Design the swinging gate of a small wire snap clip on a neck lanyard. It must open inward under a fingertip, shut itself and help to carry a 50 N pull.

Origin on its pivot, x toward its tip, y outward:
- Pivot pin: 1.1 mm, stepped to 0.7 mm at one end.
- The frame's end on that pin is 0.8 mm thick and stands inward as a heel. With the gate shut, the heel's front is at x = 1.1, and it reaches in to y = -2.85, where its front corner has a radius of 1.35 mm.
- The gate houses a coil spring, 2.3 mm across and centred on y = -0.6, from x = 2.2 to 9.7, and a plunger of the same width between spring and heel.
- It must stop opening before the spring is solid, after the plunger has moved about 1.3 mm.
- The frame's nose is 2 mm wire from x = 10.6 onward, centred on y = 0.1. On its inner side it has a notch from x = 11.5 to 12.8, with its floor at y = -0.2.
- Water must drain. 200,000 a year.

A folded strip gives housing, hinge and latch in one pressing. It is 0.3 mm stainless 420, hardened after folding, with bends of 0.5 mm inside radius.

The section is 3 mm square outside and 2.4 mm inside, which guides the 2.3 mm spring and plunger. Wings fold over them from x = 2.3 to 9.3. A lower pair at x = 9.7 crosses the spring's end and seats it. A third pair forms a tooth from x = 11.8 to 12.5, which enters the nose's notch with 0.3 mm of play and takes part of the pull. Between these, two upright cheeks straddle the 2 mm nose with 0.2 mm a side and keep the tip in line.

Two ears take the pin, in holes of 1.2 and 0.8 mm. A slot 1.0 mm wide in the inner wall lets the heel in. Its end, at x = 2.2, meets the heel after about 52 degrees and stops the gate. The gaps between the wings let water out.

The model, in FreeCAD:

```python
"""Gate."""

import FreeCAD as App
import Part
from FreeCAD import Vector

PIN_D = 1.1
PIN_TENON = 0.7
PIN_PLAY = 0.1
GATE_W, GATE_T, GATE_R, GATE_Y, SEAM = 3, 0.3, 0.5, -0.6, 0.1  # folded from strip; its axis lies inward of the pin
GATE_X, GATE_TIP, GATE_EAR_R = 0.5, 12.5, 1.1
BARREL_X, BARREL_END, SEAT_X, LAP_X = 2.3, 9.3, 9.7, 10.3  # wings close round the spring, and a lower pair seats it
TOOTH_X = 11.8
TOOTH_Y = -0.2
CHEEK_X, CHEEK_END, CHEEK_Y = 10.7, 11.4, 0.3  # two upright cheeks straddle the nose and keep the shut gate in line
GATE_SLOT = 1
GATE_SLOT_X = 2.2

GATE_IN, GATE_OUT = GATE_Y - GATE_W / 2, GATE_Y + GATE_W / 2
CHEEK_FOOT = GATE_IN + GATE_R + GATE_T
GATE_GAPS = [(x0, x1, top - GATE_R - 1.5 * GATE_T) for x0, x1, top in
             ((GATE_X, BARREL_X, GATE_OUT), (BARREL_END, SEAT_X, TOOTH_Y), (LAP_X, TOOTH_X, TOOTH_Y))]


def edges_along(shape, axis):
    """The straight edges of a box that run along an axis."""
    return [e for e in shape.Edges if abs(e.tangentAt(e.FirstParameter).dot(axis)) > 0.99]


def folded(x0, x1, top):
    """A length of strip folded into a tube, with its seam at the top."""
    length, height = x1 - x0, top - GATE_IN
    outer = Part.makeBox(length, height, GATE_W, Vector(x0, GATE_IN, -GATE_W / 2))
    outer = outer.makeFillet(GATE_R + GATE_T, edges_along(outer, Vector(1, 0, 0)))
    inner = Part.makeBox(
        length, height - 2 * GATE_T, GATE_W - 2 * GATE_T,
        Vector(x0, GATE_IN + GATE_T, -GATE_W / 2 + GATE_T),
    )
    inner = inner.makeFillet(GATE_R, edges_along(inner, Vector(1, 0, 0)))
    seam = Part.makeBox(length, 3 * GATE_T, SEAM, Vector(x0, top - 1.5 * GATE_T, -SEAM / 2))
    return outer.cut(inner).cut(seam)


# the tip laps under the nose
gate = folded(GATE_X, BARREL_END, GATE_OUT).fuse(folded(BARREL_END, GATE_TIP, TOOTH_Y))

for x0, x1, y in GATE_GAPS:
    gate = gate.cut(Part.makeBox(x1 - x0, GATE_W, 2 * GATE_W, Vector(x0, y, -GATE_W)))

gate = gate.cut(
    Part.makeBox(
        2 * GATE_SLOT_X, 3 * GATE_T, GATE_SLOT,
        Vector(-GATE_SLOT_X, GATE_IN - 1.5 * GATE_T, -GATE_SLOT / 2),
    )
)

for z, d in ((-GATE_W / 2, PIN_TENON), (GATE_W / 2 - GATE_T, PIN_D)):
    ear = Part.makeBox(2 * GATE_EAR_R, 2 * GATE_EAR_R, GATE_T, Vector(-GATE_EAR_R, -GATE_EAR_R, z))
    corners = [e for e in edges_along(ear, Vector(0, 0, 1))
               if e.CenterOfMass.x < 0 or e.CenterOfMass.y > 0]
    ear = ear.makeFillet(1, corners)
    ear = ear.cut(Part.makeCylinder((d + PIN_PLAY) / 2, GATE_T, Vector(0, 0, z)))

    cheek = Part.makeBox(
        CHEEK_END - CHEEK_X, CHEEK_Y - CHEEK_FOOT, GATE_T, Vector(CHEEK_X, CHEEK_FOOT, z)
    )
    corners = [e for e in edges_along(cheek, Vector(0, 0, 1))
               if e.CenterOfMass.y > (CHEEK_FOOT + CHEEK_Y) / 2]
    cheek = cheek.makeFillet(0.2, corners)
    gate = gate.fuse(ear).fuse(cheek)

result = gate.removeSplitter()
Part.show(result)
```
